A drone's video antenna must stand above the metal on its roof. Design its support. y runs aft from the wing's leading edge, z up from the flat fuselage roof.

- The antenna is a flat blade 15 mm wide, 1.6 mm thick and 6 g, standing upright with its faces to the sides. Its lower 14 mm are held, from z 56 to 70, centred at y 19.5.
- The support stands on a foam hatch. The surface is flat up to y 0, then rises with the wing's nose to about z 18 at y 29.
- A 2 mm coaxial lead comes up through a 7.2 mm hole in the hatch at y 21.5; the foam there reaches from z 4 to about z 15. The lead is soldered to the blade's foot.
- Free room: y −70 to 70, 60 mm wide.
- Airspeed up to 25 m/s; landing at 10 g.
- 400 a year.

The load is tiny: 6 g at 10 g is 0.6 N. Drag, glue area and the lead's path decide the shape.

It is a swept fin. The foot is about 67 mm long and 9 mm thick, for a broad bond on soft foam; the top shrinks to 19 by 8 mm round the blade. The front edge is 3 mm wide and swells gradually. The underside follows the hatch exactly, including the rising wing nose.

A 7 mm spigot enters the hatch's hole and locates the fin while the glue sets. Through it a 4 mm bore leads up past the blade's foot and on through the slot to the top at z 70, which leaves 2 mm of wall on each side. It can't end at the foot: the 2 mm lead doesn't pass the 1.8 mm slot, and windows in the side at y 23 to 27 would open only 0.5 mm of the bore. So the lead is drawn up out of the top, soldered to the blade in the open, and slides back down as the blade drops in. The joint lies in the bore, 2 mm aft of the blade's middle, and may stand out up to 1.2 mm from each face. The slot still holds the blade over 7.5 mm in front of the bore and 3.5 mm behind it. Thick glue fixes the blade and closes the bore's top against rain.

The blade sits in a slot 1.8 by 15.2 mm, 14 mm deep, with a lip round the top. The broad front part is hollow from below, 4 mm wide, to save weight.

Bore, hollow and fitted underside would need a costly mould with cores. Sintered PA12 gives them directly, built lying on its side.

CAD program (CadQuery, mm):

```python
"""Pedestal. The flat roof lies at z 205 here, so every z is 205 more than in the brief; y is the same."""

import math
import cadquery as cq

GLUE = 0.1  # bond line
DRAFT = math.tan(math.radians(1))
BACK_Z = 205
HATCH_X, HATCH_Y, HATCH_Z = 33, (-91, 294), 195
WING_Z, ROOT_CHORD, ROOT_T, EDGE_T = 199, 305, 31, 3
FOIL = [(0.8, 0.37), (0.6, 0.72), (0.45, 0.92), (0.3, 1), (0.2, 0.95), (0.1, 0.78), (0.035, 0.53), (0.01, 0.36)]  # share of chord, share of thickness
NOSE_HEIGHT = 0.2
FLAT_FROM = 0.05
BOARD_T = 1.6
PEDESTAL, PEDESTAL_T, PEDESTAL_TOP = (-37, 10, 29), 8, 275
PEDESTAL_BORE_Y = (PEDESTAL[1] + PEDESTAL[2]) / 2 + 2
BLADE_W = 15
BLADE_GRIP = 14

tip, front, rear = PEDESTAL
middle = (front + rear) / 2


def root_foil():
    """The wing's flat-bottomed aerofoil at the root."""
    p = lambda u, h: (u * ROOT_CHORD, WING_Z + h)
    upper = [p(u, h * ROOT_T + EDGE_T * max(u - 0.3, 0) / 0.7 * (1 - h)) for u, h in FOIL]
    points = [p(1, EDGE_T), *upper, p(0, NOSE_HEIGHT * ROOT_T), p(0.008, 0.085 * ROOT_T), p(0.025, 0.022 * ROOT_T), p(FLAT_FROM, 0)]
    steps = [-1, *(-math.sqrt(u) for u, _ in FOIL), 0, *(math.sqrt(u) for u in (0.008, 0.025, FLAT_FROM))]
    return (
        cq.Workplane("YZ")
        .spline(points, parameters=steps)
        .lineTo(*p(1, 0))
        .close()
        .extrude(HATCH_X, both=True)
    )


def back():
    """The fuselage's back under the pedestal, which falls away from the middle by the draft."""
    edge_z = BACK_Z - DRAFT * HATCH_X
    return (
        cq.Workplane("XZ", origin=(0, HATCH_Y[1], 0))
        .polyline([(-HATCH_X, HATCH_Z), (HATCH_X, HATCH_Z), (HATCH_X, edge_z), (0, BACK_Z), (-HATCH_X, edge_z)])
        .close()
        .extrude(HATCH_Y[1] - HATCH_Y[0])
    )


def section(z, y, thick):
    shoulder = y + 0.45 * (rear - y)
    corners = [(-1.5, y), (1.5, y), (thick / 2, shoulder), (thick / 2, rear), (-thick / 2, rear), (-thick / 2, shoulder)]
    outline = cq.Sketch().polygon([*corners, corners[0]]).vertices().fillet(1.2).reset()
    return outline.moved(cq.Location((0, 0, z)))


fin = (
    cq.Workplane("XY")
    .placeSketch(
        section(BACK_Z - 2, tip - 1.5, PEDESTAL_T + 1),
        section(PEDESTAL_TOP - 6, front, PEDESTAL_T),
        section(PEDESTAL_TOP, front, PEDESTAL_T),
    )
    .loft(ruled=True)
)

lip = (
    cq.Workplane("XY", origin=(0, middle, PEDESTAL_TOP - 4))
    .rect(PEDESTAL_T + 2, rear - front + 2)
    .extrude(4)
    .edges("|Z")
    .fillet(2)
)

# hollow from below
hollow = (
    cq.Workplane("YZ")
    .polyline([
        (tip + 20, HATCH_Z),
        (PEDESTAL_BORE_Y - 6, HATCH_Z),
        (PEDESTAL_BORE_Y - 6, PEDESTAL_TOP - BLADE_GRIP - 6),
        (front + 2, PEDESTAL_TOP - BLADE_GRIP - 6),
        (tip + 20, BACK_Z),
    ])
    .close()
    .extrude(PEDESTAL_T / 2 - 2, both=True)
)

spigot = cq.Workplane("XY", origin=(0, PEDESTAL_BORE_Y, HATCH_Z + 14)).circle(7 / 2).extrude(20)

blade_slot = (
    cq.Workplane("XY", origin=(0, middle, PEDESTAL_TOP - BLADE_GRIP))
    .rect(BOARD_T + 2 * GLUE, BLADE_W + 2 * GLUE)
    .extrude(BLADE_GRIP + 1)
)

# open at the top, so that the blade drops in with its lead soldered on
bore = cq.Workplane("XY", origin=(0, PEDESTAL_BORE_Y, HATCH_Z)).circle(4 / 2).extrude(PEDESTAL_TOP - HATCH_Z + 1)

result = (
    fin.union(lip)
    .cut(hollow)
    .cut(back())
    .cut(root_foil())
    .union(spigot)
    .cut(blade_slot)
    .cut(bore)
)
```
